- Joins a robot's touchscreen to two support brackets that come out of its chest.
- Datum: the middle of the screen's back face. The back leans 8 degrees from upright, its top toward the robot.
- Screen: 2.5 kg, four M4 threads on a 75 mm square round the datum. Its leads leave through an opening 44 wide and 30 high in the middle.
- Brackets: two level steel plates, 100 mm wide, one above and one below. The faces toward each other are 63 mm above and 63 mm below the datum, and both begin 18 mm behind it. Each has two 5.5 mm screw holes, 70 mm apart and 44 mm behind the datum.
- The screen is prepared on a bench, and the brackets are then screwed on from above and below.
- Load: 150 N downward on the screen's frame, up to 62 mm ahead of the datum.
- Indoors. 100 a year.

The screen leans and the brackets are level, so one piece has to hold the angle. A channel of 3 mm steel does it: the web leans 8 degrees with the screen, and both lips are bent level. The blank is laser cut, bent twice and zinc plated.

The lips' outer faces are 126 mm apart, to fit between the brackets, and both end 54 mm behind the datum. Because of the lean, the lower lip is the longer one.

Each lip has two clinched M5 nuts, 70 mm apart and 44 mm behind the datum. Screws then go in from outside, and no spanner is needed between the lips.

The load and the screen's weight are 175 N. If each lip takes 88 N at its screws, at most 51 mm from the web, that is 4.5 N m. On 100 × 3 mm (150 mm³) it makes 30 MPa. The load also tips the screen forward, which pulls the upper lip and pushes the lower one with about 140 N, under 1 MPa more. So plain S235 is enough. The web has four 4.5 mm holes for the screen and repeats its 44 × 30 opening, so the leads run straight through.

CAD program (CadQuery, mm):

```python
"""Screen carrier. Is screwed to the display on the bench; a bracket is then laid on each lip and screwed down."""

import math
import cadquery as cq

SIDES = (1, -1)


def pair(x, *rest):
    return [(x, *rest), (-x, *rest)]


def corners(x, y, centre=(0, 0)):
    return [(centre[0] + i * x, centre[1] + j * y) for j in SIDES for i in SIDES]


CLEAR = {2.5: 2.9, 2.9: 3.2, 3: 3.4, 3.5: 3.9, 4: 4.5, 5: 5.5, 6: 6.6, 8: 8.4}  # clearance holes
CLINCH_HOLE = {3: 4.2, 4: 5.4, 5: 6.4}
BRACKET = 3
SCREEN_TILT = 8
VESA = corners(37.5, 37.5)  # VESA MIS-D 75
MOUNT_W = 100
MOUNT_HALF = 66
CARRIER_LIP = 54
CARRIER_SCREWS = pair(35, 44)

BACK_OPENING = (44, 30)  # for the leads

tilt = math.radians(SCREEN_TILT)


def channel(back, half, radius):
    """A block from the tilted back to the lips' ends, with its two back edges rounded."""
    lean = half * math.tan(tilt)
    return (
        cq.Workplane("YZ")
        .polyline([(CARRIER_LIP, half), (back + lean, half), (back - lean, -half), (CARRIER_LIP, -half)])
        .close()
        .extrude(MOUNT_W / 2, both=True)
        .edges("|X and (not >Y)")
        .fillet(radius)
    )


# bent sheet; the inner radius is its thickness
outside = channel(0, MOUNT_HALF - BRACKET, 2 * BRACKET)
inside = channel(BRACKET / math.cos(tilt), MOUNT_HALF - 2 * BRACKET, BRACKET)
part = outside.cut(inside)

# screen screws and opening, square to the tilted back
screen = cq.Plane(origin=(0, 0, 0), xDir=(1, 0, 0), normal=(0, -math.cos(tilt), math.sin(tilt)))
openings = (
    cq.Sketch()
    .rect(*BACK_OPENING)
    .vertices()
    .fillet(6)
    .reset()
    .push(VESA)
    .circle(CLEAR[4] / 2)
    .reset()
)
part = part.cut(cq.Workplane(screen).placeSketch(openings).extrude(-BRACKET))

# clinch holes through both lips
part = part.cut(
    cq.Workplane("XY")
    .pushPoints(CARRIER_SCREWS)
    .circle(CLINCH_HOLE[5] / 2)
    .extrude(MOUNT_HALF, both=True)
)

result = part
```
